Between a digital micrometer's housing and its thimble, a fixed sleeve has to cover the screw barrel and hold the ends of the two housing halves together. From the rear face of the frame's lug, the barrel offers an M13 x 0.75 thread to 4.8 mm, is then 11 mm across, and carries an 11.5 mm nut from 24.8 to 32.7 mm; the housing ends at 2.5 mm with a 16 mm hole and a 19 mm round spigot, half on each shell, that reaches 4.7 mm. The closed thimble starts at 6.5 mm with a 15.2 mm bore, narrows to 14.5 mm at 30.5 mm, has its floor at 33.5 mm, and moves 0.5 mm in and 25 mm out; 20,000 a year are made with mould tools that can't unscrew, and fitting takes 0.2 N m.

ABS suits a cover that carries no measuring force, and it can be moulded with straight cores. The M13 x 0.75 thread is cut afterwards, since the tool can't unscrew.

A cup of 19.2 mm bore and 21.8 mm outside slips 2 mm over the spigot and rings both shells. Inside it, a 15.6 mm hub screws up to the lug. The cup's face ends at 5.8 mm, 0.7 mm from the closed thimble, because 0.5 mm of that is overrun.

The tube behind is about 1 mm thick and tapers from 14.4 to 13.9 mm outside, which gives draft and 0.28 mm a side in the narrow end of the thimble. It ends level with the nut at 32.7 mm.

A smooth round sleeve gives a tool nothing to turn, so the tube's end has two slots, 2 mm wide and 1 mm deep, for a tube key. When fully open, the thimble still covers the last 1.2 mm of the tube, and so the slots.

CAD program (CadQuery, mm):

```python
"""Sleeve. It is screwed on the barrel, up to the lug. Its cup rings the shells' half spigots; its tube covers the taper nut."""

import cadquery as cq

LUG_END = 134
COLLAR_D = 13
COLLAR_END = 138.8
NUT_END = 166.7
SLEEVE_X, SLEEVE_WEB, SLEEVE_FACE, SLEEVE_D, SPIGOT_D = 136.7, 138.8, 139.8, 21.8, 19
SLEEVE_HUB, SLEEVE_CORE, SLEEVE_TAPPED = 15.6, 12.3, COLLAR_END + 0.5
SLEEVE_SLOT = (2, 1)
CLEAR = 0.2


def turned(profile, start=0):
    """A solid about z through points (diameter, station); station start lies at z = 0."""
    points = [(d / 2, z - start) for d, z in profile]
    return cq.Workplane("XZ").polyline(points).close().revolve(360, (0, 0, 0), (0, 1, 0))


tapped = True

cup = SPIGOT_D + CLEAR
sleeve = turned([(cup, SLEEVE_X), (SLEEVE_D, SLEEVE_X), (SLEEVE_D - 0.1, SLEEVE_FACE), (14.4, SLEEVE_FACE), (13.9, NUT_END), (11.8, NUT_END),
                 (SLEEVE_CORE, SLEEVE_FACE), (SLEEVE_CORE + 0.1, LUG_END), (SLEEVE_HUB - 0.1, LUG_END), (SLEEVE_HUB, SLEEVE_WEB), (cup, SLEEVE_WEB)], LUG_END)

# the rim of the cup and the foot of the tube
sleeve = (
    sleeve.edges("%CIRCLE")
    .filter(lambda e: abs(e.Center().z - (SLEEVE_FACE - LUG_END)) < 0.01 and e.radius() > SLEEVE_CORE / 2 + 0.5)
    .fillet(0.3)
)

# slots for a tube key; the thimble covers them over the whole stroke
slots = cq.Workplane("XY", origin=(0, 0, NUT_END - LUG_END)).rect(SLEEVE_D, SLEEVE_SLOT[0]).extrude(-SLEEVE_SLOT[1])
sleeve = sleeve.cut(slots)

if tapped:
    sleeve = sleeve.cut(cq.Workplane("XY").circle(COLLAR_D / 2).extrude(SLEEVE_TAPPED - LUG_END))

result = sleeve
```
